A robot's nose has an opening for cooling air and for its loudspeaker. A grille glued behind it must keep stones out.

Heights are above ground; widths are centred on the robot.

- Opening: 216 mm wide at a height of 346 mm, narrowing to 196 mm at 268 mm.
- Nose panel: its inner face leans 16° from upright, top forward, and curves sideways at a radius of about 480 mm. It reaches down to about 249 mm.
- Free area: at least 4,000 mm².
- Stones over 6 mm must stay out.
- It is glued on from inside, and seen from outside.
- Rain, sun and road dirt. 200 a year, without tooling money.

The glue face decides the shape. A flat grille would touch a curved, leaning panel at a few points only, so this one follows the panel's inner face. Printing gives that curve without a tool. I use black ASA, which stands sunlight and needs no paint, and print it standing on its lower edge. The slots are printed with support in them, which is broken out afterwards: their upper edges span 160 mm and bow forward by about 7 mm, too far to bridge in the air.

The outline overlaps the opening by 7 to 9 mm all round, as a glue land. It ends at a height of 260 mm, still on the panel. The thickness is 2 mm.

Six level slots, each 160 × 5 mm with round ends, stop a 6 mm stone. Each opens about 795 mm², together 4,770. At an 11 mm pitch, 6 mm bars remain between them. The slots end well inside the opening, so solid plastic joins the bars at both sides.

The part in build123d (millimetres):

```python
"""Grille."""

import math
from functools import cache
from build123d import *

X, Y, Z = Vector(1, 0, 0), Vector(0, 1, 0), Vector(0, 0, 1)


def both(half):
    """A closed outline from its right half."""
    return [*half, *[(-a, b) for a, b in reversed(half) if a]]


SHELL_WALL = 3
HEM_Z, CREASE_Z, SHOULDER_Z = 240, 410, 510
TUMBLE = 48  # how far the skin tucks in from the crease to the hem
FLANK_X, WAIST_X, NOSE_Y, TAIL_Y = 231, 207, 484, -454
HEM = [(0, NOSE_Y - TUMBLE), (112, 422), (FLANK_X - TUMBLE, 345), (FLANK_X - TUMBLE, 275), (WAIST_X - TUMBLE, 170), (WAIST_X - TUMBLE, -50), (FLANK_X - TUMBLE, -125), (FLANK_X - TUMBLE, -305), (138, -358), (0, TAIL_Y + TUMBLE)]
CREASE = [(0, NOSE_Y), (125, 468), (FLANK_X, 356), (FLANK_X, 275), (WAIST_X, 170), (WAIST_X, -50), (FLANK_X, -125), (FLANK_X, -322), (172, -390), (0, TAIL_Y)]
SHOULDER = [(0, 390), (98, 350), (160, 284.5), (164, 232), (166, 130), (166, -50), (197, -125), (197, -282), (188, -292), (0, -420)]
GRILLE, GRILLE_SLOT, GRILLE_ROWS = both([(116, 354), (106, 260)]), (160, 5), range(280, 340, 11)
LENS_T = 2
INSIDE = SHELL_WALL + 0.05


def facing(half):
    """The outward directions on both sides of each corner of a plan outline, whose first and last stretch are arcs about the middle line."""
    def radial(mid, end):
        centre = (end[0] ** 2 + end[1] ** 2 - mid[1] ** 2) / (2 * (end[1] - mid[1]))
        return Vector(end[0], end[1] - centre).normalized()
    out = [radial(half[0], half[1]), *(Vector(a[1] - b[1], b[0] - a[0]).normalized() for a, b in zip(half[1:-2], half[2:-1])), radial(half[-1], half[-2])]
    return [(Y, Y), *zip(out, out[1:]), (-Y, -Y)]


def plan(half, z):
    left = [(-x, y) for x, y in half]
    with BuildSketch(Plane.XY.offset(z)) as sketch:
        with BuildLine():
            ThreePointArc(left[1], half[0], half[1])
            Polyline(*half[1:-1])
            ThreePointArc(half[-2], half[-1], left[-2])
            Polyline(*left[-2:0:-1])
        make_face()
    return sketch.sketch


def hull_ring(depth, upper, z):
    """The outline at a height of the lower or upper facets, depth under the skin and square to it."""
    far, far_z = (SHOULDER, SHOULDER_Z) if upper else (HEM, HEM_Z)
    leans = [(Vector(b) - Vector(a)) / (far_z - CREASE_Z) for a, b in zip(CREASE, far)]
    half, corners = [Vector(a) + lean * (z - CREASE_Z) for a, lean in zip(CREASE, leans)], []
    for at, lean, (m, n) in zip(half, leans, facing([tuple(p)[:2] for p in half])):
        a, b = (depth * math.hypot(1, lean.dot(out)) for out in (m, n))
        corners.append(tuple(at - m * a - Z.cross(m) * ((b - a * m.dot(n)) / m.cross(n).Z if m.dot(n) < 0.999 else 0))[:2])
    return corners


@cache
def hull(depth=0, beyond=0, ring_at=hull_ring):
    """The faceted body, depth under its skin, and carried on beyond hem and shoulder."""
    with BuildPart() as part:
        if depth:
            for way, start, mode in ((-1, HEM_Z, Mode.ADD), (1, SHOULDER_Z, Mode.INTERSECT)):
                past = CREASE_Z - 4 * way
                levels = [(start + way * beyond,) * 2] * bool(beyond) + [(start, start), (past, past), (past, past - 200 * way)]
                loft([plan(ring_at(depth, way > 0, at), z) for at, z in levels], ruled=True, mode=mode)
        else:
            loft([plan(HEM, HEM_Z), plan(CREASE, CREASE_Z), plan(SHOULDER, SHOULDER_Z)], ruled=True)
    return part.part


FRONT_VIEW = Plane(origin=(0, 0, 0), x_dir=X, z_dir=-Y)  # u = x, v = z; offsets run to the rear


def rounded(outline, radius, mode=Mode.ADD):
    with BuildSketch(mode=Mode.PRIVATE) as sketch:
        Polygon(*outline, align=None)
        if radius:
            fillet(sketch.vertices(), radius)
    add(sketch.sketch, mode=mode)


def trim(plane, outline, radius=0, openings=(), opening_radius=2.2, rounds=()):
    """An outline on a plane, less its openings; rounds are round holes (u, v, diameter)."""
    with BuildSketch(plane) as sketch:
        rounded(outline, radius)
        for opening in openings:
            rounded(opening, opening_radius, Mode.SUBTRACT)
        for u, v, d in rounds:
            with Locations((u, v)):
                Circle(d / 2, mode=Mode.SUBTRACT)
    return sketch.sketch


def skin(outer, inner, sketch, toward):
    """The layer of the hull between two depths, within a trim."""
    add(hull(outer))
    extrude(sketch.translate(toward * (290 if toward.Y else 100 if toward.X else CREASE_Z)), amount=200, dir=toward, mode=Mode.INTERSECT)
    add(hull(inner), mode=Mode.SUBTRACT)


@cache
def make_grille():
    with BuildPart() as part:
        skin(INSIDE, INSIDE + LENS_T, trim(FRONT_VIEW, GRILLE), Y)
        with BuildSketch(FRONT_VIEW):
            with Locations([(0, z) for z in GRILLE_ROWS]):
                SlotOverall(*GRILLE_SLOT)
        extrude(amount=-600, mode=Mode.SUBTRACT)
    return part.part


result = make_grille()
```
